A prize crane's head hangs on a 0.8 mm cord, and this rod is threaded on the cord as a strut between the head and the carriage. It stands on a flat brass seat with a 2 mm hole, and a stop ring bears on its upper end 108.5 mm above; there a crimped stem, 2 mm in diameter and 17 mm long inside the rod, slides 11 mm out and back at each release. The push reaches 40 N, the head may fold 90° at the lower end so that the cord bends over the edge, players see the rod, and 300 are needed a year.

The stem sets the bore. 2.4 mm gives it 0.2 mm all round, so it slides without jamming. With a 0.8 mm wall the tube is 4 mm outside, which is slim beside the head.

Buckling isn't close: π² × 193,000 × 10.9 / 108.5² is about 1,800 N, against 40 N. The wall is there for the ends, where it gives the ring and the seat a face to bear on.

Stainless 304 tube is a stock item that polishes well and needs no coating, so the rod is a cut length with both ends faced square. The mouth of the bore is rounded to 0.4 mm and polished at each end. At the top this leads the stem in at assembly; after that the stem never leaves the bore, as 6 mm of it stay inside at full stroke. At the bottom the cord bends over it when the head folds, where a 0.3 mm chamfer would leave two 135° corners to chafe the cord. The radius still leaves a flat 0.3 mm wide to stand on the seat, and as both ends are alike, the rod can't be fitted upside down. The outer edges are broken by only 0.1 mm, to keep the bearing face.

CAD program (build123d, mm):

```python
"""Rod."""

import math
from build123d import *

ROD_SPAN = 112
ROD_D, ROD_WALL = 4, 0.8
ROD_MOUTH_R = 0.4  # polished: the cord bends over it at the foot
EYE_L = 2.5
RING_LIP = 1  # bears on the rod's end


def outline(plane, corners):
    """A sketch through corners (u, v), or (u, v, radius) where one is rounded."""
    if sum(a[0] * b[1] - a[1] * b[0] for a, b in zip(corners, corners[1:] + corners[:1])) < 0:
        corners = corners[::-1]
    turns = []
    for before, corner, after in zip(corners[-1:] + corners, corners, corners[1:] + corners[:1]):
        at, radius = Vector(corner[:2]), sum(corner[2:])
        a, b = (Vector(before[:2]) - at).normalized(), (Vector(after[:2]) - at).normalized()
        half = math.radians(a.get_angle(b)) / 2
        run = radius / math.tan(half)
        turns.append((at + a * run, at + (a + b).normalized() * radius * (1 / math.sin(half) - 1), at + b * run) if radius else (at, at, at))
    edges = []
    for (start, middle, end), following in zip(turns, turns[1:] + turns[:1]):
        if (end - start).length > 1e-6:
            edges.append(Edge.make_three_point_arc(start, middle, end))
        if (following[0] - end).length > 1e-6:
            edges.append(Edge.make_line(end, following[0]))
    return plane * Face(Wire(edges))


def spun(profile):
    """The half section (radius, z) of a turned piece."""
    return outline(Plane.XZ, profile)


def tube(outer, bore, length, edge=0.2):
    """Half section of a bush with broken outer edges."""
    return [(bore / 2, 0), (outer / 2 - edge, 0), (outer / 2, edge), (outer / 2, length - edge), (outer / 2 - edge, length), (bore / 2, length)]


ROD_BORE, ROD_L = ROD_D - 2 * ROD_WALL, ROD_SPAN - EYE_L - RING_LIP
ROD = [(ROD_BORE / 2, 0, ROD_MOUTH_R), *tube(ROD_D, ROD_BORE, ROD_L, 0.1)[1:-1], (ROD_BORE / 2, ROD_L, ROD_MOUTH_R)]

with BuildPart() as part:
    revolve(spun(ROD), Axis.Z)

result = part.part
```
